- Anchors a cable bundle, up to 26 mm thick, where a flexing loop begins. One sits inside a robot's base, one behind its forearm.
- Datum: the mounting face and the nearer of two M5 threads in it; the second thread is 24 mm further from the bundle.
- The bundle runs square to the face, its axis 37 mm from the nearer thread. It must be tied at two points, 103 and 121 mm from the face.
- In one place a thinner bundle enters a 64 mm bore, 116 mm from the face, whose centre lies 37 mm from the nearer thread. The bracket must fit beside it there.
- A loop of about 1 kg shakes at 2.5 g: 25 N across the bundle.
- Indoors, closed housing. 3,000 a year.

One strip with one bend does this: a foot on the face, and a tongue alongside the bundle. It is laser-cut from 3 mm S355, bent to a 3 mm inside radius and zinc plated.

The foot is 20 x 52 mm with two 5.5 mm holes. The tongue is also 20 mm wide and ends 132 mm from the face, 11 mm past the outer tie. Its far edge lies about 19 mm from the bore's centre, inside the bore's 32 mm radius.

Two pairs of notches, 7 mm wide and 3 mm deep, stop the ties from sliding. Two ties 18 mm apart hold the bundle's direction as well as its place, so that the loop bends beyond them and not at the tie.

At the bend, 25 N x 118 mm on a 20 x 3 mm section gives about 100 MPa, well under the steel's 355 MPa yield.

The model, in CadQuery:

```python
"""Base bracket.

The mounting face is z = 0, and the tongue rises along +z. The nearer thread lies at x = -34, y = 94, not at the origin;
the axis of a 26 mm bundle lies at x = -34, y = 131.
"""

import cadquery as cq


def grid(xs, ys):
    return tuple((x, y) for x in xs for y in ys)


TIE_NOTCH, TIE_NOTCH_DEEP, TIE_PITCH = 7, 3, 18  # two ties anchor a flexing loop on a tongue
CLEAR = {3: 3.4, 4: 4.5, 5: 5.5, 6: 6.6, 8: 9, 10: 11, 12: 13.5, 16: 18}
BASE_TIE = -34
BASE_BRACKET_HOLES, BASE_NOTCHES = grid((BASE_TIE,), (70, 94)), (97, 97 + TIE_PITCH)

thick, radius = 3, 3
wide = 20
start, fold = 60, 112
bend = thick + radius  # outer radius of the fold, and the height at which the tongue starts
back = fold + bend
top = bend + BASE_NOTCHES[1] + 11

# Bent sheet, drawn from the side
bracket = (
    cq.Workplane("YZ", origin=(BASE_TIE, 0, 0))
    .moveTo(start, 0)
    .lineTo(fold, 0)
    .tangentArcPoint((back, bend), relative=False)
    .lineTo(back, top)
    .lineTo(back - thick, top)
    .lineTo(back - thick, bend)
    .tangentArcPoint((fold, thick), relative=False)
    .lineTo(start, thick)
    .close()
    .extrude(wide / 2, both=True)
    .edges("|Y and >Z")
    .fillet(3)
)

holes = cq.Workplane("XY").pushPoints(BASE_BRACKET_HOLES).circle(CLEAR[5] / 2).extrude(thick)

# A pair of notches keeps each cable tie in its place.
notches = (
    cq.Workplane("XZ", origin=(0, back, 0))
    .pushPoints(grid((BASE_TIE - wide / 2, BASE_TIE + wide / 2), [bend + tie for tie in BASE_NOTCHES]))
    .rect(2 * TIE_NOTCH_DEEP, TIE_NOTCH)
    .extrude(thick)
)

result = bracket.cut(holes).cut(notches)
```
